- Supports a plastic energy chain where it runs off the top of a cast bridge and curves down to the machine's side.
- The chain is 70 mm wide and lies flat on the bridge's top. It doesn't move against the bridge. It goes on level for 75 mm past the bridge's end before it curves down.
- Datum: the bridge's top and its end face. In the end face are two M5 threads, 40 mm apart, centred under the chain and 26 mm below the top.
- The chain's middle is 40 mm from the bridge's rear edge.
- About 0.8 m of chain and cables runs on beyond the end, to a foot below. At an assumed 3 kg/m that is at most 24 N, shaken as the bridge starts and stops.
- Spray and garnet dust reach it.
- 60 are needed a year.

Without a support, the chain would bear on the edge of the casting and its links would chafe there. A small angle carries it on past the edge: one leg on the end face, the other level with the bridge's top.

The lip reaches out 25 mm, a third of the level run, and is as wide as the chain, 70 mm, so both side bands of the links lie on it. The bend is rounded, R6 outside, where the chain passes from iron to sheet.

In 3 mm sheet the bend sees 24 N x 25 mm / 105 mm³ = 6 N/mm², so shaking does no harm. The upright leg is 45 mm high and leaves 19 mm below the screws.

Laser and press brake make it in one cut and one bend. I use stainless 304, because a chain that trembles on a painted lip would rub it bare in the wet. Tumbling takes the burrs off the edges near the chain.

The model, in OpenSCAD:

```openscad
// Chain rest. Carries the riser chain where it leaves the bridge.
// x = 0 is the bridge's end face, z = 0 its top, and y = 0 its front face, 165 mm from its rear edge.

$fn = 96;

SIDES = [1, -1];  // toward the bridge's rear, front
CLEAR_5 = 5.5;
CHAIN_REST_T = 3;
CHAIN_REST_H = 45;
CHAIN_REST_LIP = 25;
CHAIN_REST_SCREWS = 40;
CHAIN_REST_DROP = 26;
Y_CHAIN_WIDTH = 70;
Y_CHAIN_Y = 125;

CHAIN_REST_YS = [for (a = SIDES) Y_CHAIN_Y + a * CHAIN_REST_SCREWS / 2];
eps = 0.01;

function arc(centre, r, start, end, steps = $fn / 4) =
    [for (i = [0 : steps])
        let (a = start + (end - start) * i / steps)
        centre + r * [cos(a), sin(a)]];

// The section of a bent sheet, x across and z up, with its outer corner at the origin.
module folded(lip, h, t, radius) {
    centre = [radius + t, -radius - t];
    polygon(concat(
        [[lip, 0]],
        arc(centre, radius + t, 90, 180),
        [[0, -h], [t, -h]],
        arc(centre, radius, 180, 90),
        [[lip, -t]]
    ));
}

difference() {
    translate([0, Y_CHAIN_Y + Y_CHAIN_WIDTH / 2, 0])
        rotate([90, 0, 0])
            linear_extrude(Y_CHAIN_WIDTH)
                folded(CHAIN_REST_LIP, CHAIN_REST_H, CHAIN_REST_T, CHAIN_REST_T);

    for (y = CHAIN_REST_YS)
        translate([-eps, y, -CHAIN_REST_DROP])
            rotate([0, 90, 0])
                cylinder(d = CLEAR_5, h = CHAIN_REST_T + 2 * eps);
}
```
